This is the visible upper part of the toy's right foot; it covers the wheel drive and carries half the robot. 100,000 a year.

Datum: foot centre on the floor; x toward the other foot, y aft, z up. The sole meets it at z 9.8, 70.5 by 98 mm there, with a tongue 1.2 mm inside the edge rising to z 11.1. Sole screws (2.6 mm) come from below at (−19, ±22) and (26, −2), from tubes ending at z 16.

The hip sits above: an 11 mm hole at (13.3, 0), and 5.7 mm sockets at y −11 and 10 with roofs at z 42, screwed from above. Either foot's motor plug (5.8 by 4.5 mm at most) must pass upward.

A 10 mm heel ball at (0, 40, 5) needs a bearing above it. The 2.5 mm free axle end (x −8.5, y −30, z 13) and the gear case's nose (x 8, y −31, top about 23.5) need catching in drops, the nose also under a push. The case reaches z 33 at y −13. Push: 55 N. Stay below x 36.5.

Most of this part's work is inside, so I keep the outside a plain dome with its top at z 43 and a 1.8 mm wall, and hang everything from its roof. Each post and rib then runs vertically, and the mould needs no side core.

A hollow post of 10.8 mm enters the hip. Its 7.8 mm bore passes the larger plug, which measures 7.3 mm across its corners. Two 5.4 mm seats beside it take the hip's screws, and three bosses come down to z 16 for the sole's.

At the heel a tube, 6 mm outside and 3.6 mm inside, ends in a cup that fits the ball. Grease in its hollow keeps the ball turning.

Two stops guard the drive. A T-shaped one stands 0.5 mm over the axle's end and another 0.2 mm over the gear case, so neither rubs in normal running. Both take the blow of a drop, and the second also a hand's push.

ABS gives a tough, coloured skin without paint. The drop itself remains to be tested.

The model, in FreeCAD:

```python
"""Right foot dome."""

import FreeCAD as App
import Part
from FreeCAD import Vector
import math

DRAFT = 0.7  # degrees, on bosses, ribs and pockets
GAP = 0.1  # between mouldings that meet
LIP, LIP_H = 1.05, 1.3  # the tongue of a seam: its set-back and height
BIG = dict(pilot=2.1, boss=5.4)
FOOT = [(7, 35.4, 49.3, 2.1), (15, 34.4, 47.9, 2.1), (22, 31.9, 44.4, 2.1), (29, 27.6, 38.4, 2.1), (35, 21.8, 30.4, 2.1), (40, 13.8, 19.2, 2.1), (43, 0, 0, 2.1)]
FOOT_X = 37.3
FOOT_SEAM = 9.8
FOOT_WALL = 1.8
STOP_ROOT = 35  # the dome's two stops grow from this height, which lies in or above its wall all along them
SOLE_SCREWS, SOLE_MEET = [(-19, -22), (-19, 22), (26, -2)], 16
POST_X, POST_D, POST_BORE, POST_TOP = 24, 10.8, 7.8, 44  # the bore passes a motor's plug
HIP_SCREW_Y = (-11, 10)
HIP_SEAT = 42
BALL_Y = 40
BALL_D = 10
BALL_POST = (6, 3.6)
WHEEL_Y = -30
WHEEL_D = 26
MODULE = 0.5
CLOSER = 0.05
PINION = 10
CLUSTER = 32
OUTPUT = 30
TRAIN = (14.5, 45, -34.5)  # degrees from each shaft to the next
CASE_WALL = 1.25
CASE_TOP = 16.7
CASE_FLOOR = 7.4
AXLE_TIP_D = 2.5
AXLE_ENDS = (-8.5, 19.3)
AXLE_STOP_GAP = 0.5


def polar(start, far, angle):
    return start[0] + far * math.cos(math.radians(angle)), start[1] + far * math.sin(math.radians(angle))


AXLE = (WHEEL_Y, WHEEL_D / 2)
SECOND = polar(AXLE, MODULE * (OUTPUT + PINION) / 2 - CLOSER, TRAIN[0])
FIRST = polar(SECOND, MODULE * (CLUSTER + PINION) / 2 - CLOSER, TRAIN[1])
CROWN_PIN = polar(FIRST, MODULE * (CLUSTER + PINION) / 2 - CLOSER, TRAIN[2])
UP = Vector(0, 0, 1)
DOWN = Vector(0, 0, -1)


def spline(knots, values):
    """The natural cubic spline through the values, as a function of the knots' measure."""
    h = [b - a for a, b in zip(knots, knots[1:])]
    upper, right = [0], [0]
    for i in range(1, len(h)):
        pivot = 2 * (h[i - 1] + h[i]) - h[i - 1] * upper[-1]
        right.append((6 * ((values[i + 1] - values[i]) / h[i] - (values[i] - values[i - 1]) / h[i - 1]) - h[i - 1] * right[-1]) / pivot)
        upper.append(h[i] / pivot)
    bend = [0] * len(knots)
    for i in range(len(h) - 1, 0, -1):
        bend[i] = right[i] - upper[i] * bend[i + 1]

    def at(s):
        i = min(max(sum(knot <= s for knot in knots) - 1, 0), len(h) - 1)
        t = (s - knots[i]) / h[i]
        return (1 - t) * values[i] + t * values[i + 1] - h[i] ** 2 / 6 * t * (1 - t) * ((2 - t) * bend[i] + (1 + t) * bend[i + 1])
    return at


def laid(rows, wall, count):
    """The rows at even steps along their profile, each moved inward by wall."""
    rows = rows + [(z, -a, -b, n) for z, a, b, n in rows[-2:-5:-1]]  # past a pole the profile runs on, mirrored
    knots = [0]
    for p, q in zip(rows, rows[1:]):
        knots.append(knots[-1] + math.hypot(q[0] - p[0], (q[1] - p[1] + q[2] - p[2]) / 2))
    curves = [spline(knots, column) for column in zip(*rows)]
    end, out = knots[-4] - 0.8, []
    for k in range(count):
        s = end * k / (count - 1)
        z, a, b, n = [f(s) for f in curves]
        dz, da, db, _ = [(f(s + 0.01) - f(s - 0.01)) / 0.02 for f in curves]
        flare = (da + db) / 2
        lift = wall * flare / math.hypot(dz, flare)

        def inward(rate):
            return (wall * math.hypot(dz, rate) - rate * lift) / dz

        row = (z + lift, a - inward(da), b - inward(db), n)
        if row[1] > 0.4 and row[2] > 0.4:
            out.append(row)
    return out


def section(z, half, depth, n):
    """A level outline."""
    points = []
    for k in range(24):
        t = 2 * math.pi * k / 24 - math.pi / 2
        c, s = math.cos(t), math.sin(t)
        size = (abs(c) ** n + abs(s) ** n) ** (1 / n)
        points.append(Vector(half * c / size, -depth * s / size, z))
    curve = Part.BSplineCurve()
    curve.interpolate(Points=points, PeriodicFlag=True, Parameters=[float(k) for k in range(25)])
    return Part.Wire([curve.toShape()])


def boss(tip, way, d, long, draft=DRAFT):
    """A round post that grows from its tip toward its root."""
    return Part.makeCone(d / 2, d / 2 + long * math.tan(math.radians(draft)), long, tip, way)


def pilot(mouth, way, d, deep):
    """A cored hole; it narrows toward its floor."""
    return boss(mouth, way, d + 0.05, deep, -0.6)


def pad(root, w, h, long, draft=DRAFT):
    """A block that hangs from its root and narrows away from it."""
    outlines = []
    for drop in (0, long):
        inset = drop * math.tan(math.radians(draft))
        x, y = w / 2 - inset, h / 2 - inset
        corners = [root + Vector(i * x, j * y, -drop) for i, j in ((-1, -1), (1, -1), (1, 1), (-1, 1))]
        outlines.append(Part.makePolygon(corners + corners[:1]))
    return Part.makeLoft(outlines, True, True)


def dome_body(wall=0.0):
    """The smooth solid through the rows, wall inside their skin."""
    return Part.makeLoft([section(*row) for row in laid(FOOT, wall, 18)], True, False, False, 8)


def foot_outline(z, inset):
    """The outline of the foot at its seam, drawn at another height and further in."""
    _, a, b, n = FOOT[0]
    return section(z, a - 0.15 - inset, b - 0.2 - inset, n)


def foot_loft(rows):
    return Part.makeLoft([foot_outline(*row) for row in rows], True, True)


def gear_room(grow, x):
    """The outline round the spur gears."""
    rounds = [(AXLE, 8.3 + grow), (CROWN_PIN, 8.85 + grow), (FIRST, 8.85 + grow)]
    ways = [math.degrees(math.atan2(q[1] - p[1], q[0] - p[0]) - math.acos((r - s) / math.dist(p, q))) for (p, r), (q, s) in zip(rounds, rounds[1:] + rounds[:1])]
    edges = []
    for k, (centre, r) in enumerate(rounds):
        turn = (ways[k] - ways[k - 1]) % 360
        start, middle, end = [Vector(x, *polar(centre, r, ways[k - 1] + part * turn)) for part in (0, 0.5, 1)]
        edges.append(Part.Arc(start, middle, end).toShape())
        edges.append(Part.LineSegment(end, Vector(x, *polar(*rounds[(k + 1) % 3], ways[k]))).toShape())
    return Part.Wire(edges)


def sunk(grow, floor):
    """The gear room drawn down from the rim of the gear case, with draft."""
    inset = (CASE_TOP - floor) * math.tan(math.radians(0.6))
    return Part.makeLoft([gear_room(grow, CASE_TOP), gear_room(grow - inset, floor)], True, True)


side = -1

post_x, rim = side * (POST_X - FOOT_X), FOOT_SEAM + GAP
seats = [Vector(post_x, y, HIP_SEAT) for y in HIP_SCREW_Y]
within = dome_body(1.2)  # what grows inside the dome ends in its wall

dome = dome_body().common(Part.makeBox(200, 200, 100, Vector(-100, -100, rim)))
dome = dome.cut(dome_body(FOOT_WALL))
dome = dome.cut(foot_loft([(rim - 1, LIP - 0.15), (rim + LIP_H + 0.1, LIP + 0.05)]))

# bosses for sole and hip
bosses = [boss(Vector(x, y, SOLE_MEET), UP, BIG["boss"], 20) for x, y in SOLE_SCREWS]
bosses += [boss(Vector(at.x, at.y, 34.4), UP, BIG["boss"] - 0.4, 8) for at in seats]
dome = dome.fuse([f.common(within) for f in bosses]).removeSplitter()

# a tube whose hollow, greased end bears on the heel's ball
seat = Vector(0, BALL_Y, BALL_D - 0.7)
tube = boss(seat, UP, BALL_POST[0], 22).cut(pilot(seat, UP, BALL_POST[1], 22))
dome = dome.fuse(tube.common(within)).removeSplitter()
dome = dome.cut(Part.makeSphere(BALL_D / 2 + 0.05, Vector(0, BALL_Y, BALL_D / 2)))

# a T-shaped stop over the axle's free end, which meets it only when the robot is dropped or stood on
x, clear = AXLE_ENDS[0] + 1.3, WHEEL_D / 2 + AXLE_TIP_D / 2 + AXLE_STOP_GAP
stops = [pad(Vector(x - back, WHEEL_Y, STOP_ROOT), long, wide, STOP_ROOT - clear, 0.55) for back, long, wide in ((0, 1.6, 7), (2.5, 5, 1.5))]
dome = dome.fuse([f.common(within) for f in stops]).removeSplitter()

# a stop over the nose of the gear case, which takes a hand's load on the wheel
stop = pad(Vector(CASE_FLOOR + 0.3, WHEEL_Y - 1, STOP_ROOT), 1.7, 6, 14, 0.55).common(within)
dome = dome.fuse(stop.cut(sunk(CASE_WALL + 0.2, 0))).removeSplitter()

# the hollow post and the two seats that enter the hip
posts = [boss(Vector(post_x, 0, POST_TOP), DOWN, POST_D, 9)] + [boss(at, DOWN, BIG["boss"], 5) for at in seats]
outside = dome_body(0.8)
dome = dome.fuse([f.cut(outside) for f in posts]).removeSplitter()
dome = dome.cut(boss(Vector(post_x, 0, 33), UP, POST_BORE, 12))
pilots = [pilot(at, DOWN, BIG["pilot"], 6.7) for at in seats]
pilots += [pilot(Vector(x, y, SOLE_MEET), UP, BIG["pilot"], deep) for (x, y), deep in zip(SOLE_SCREWS, (14, 14, 11.5))]
dome = dome.cut(pilots).removeSplitter()

result = dome
Part.show(result)
```
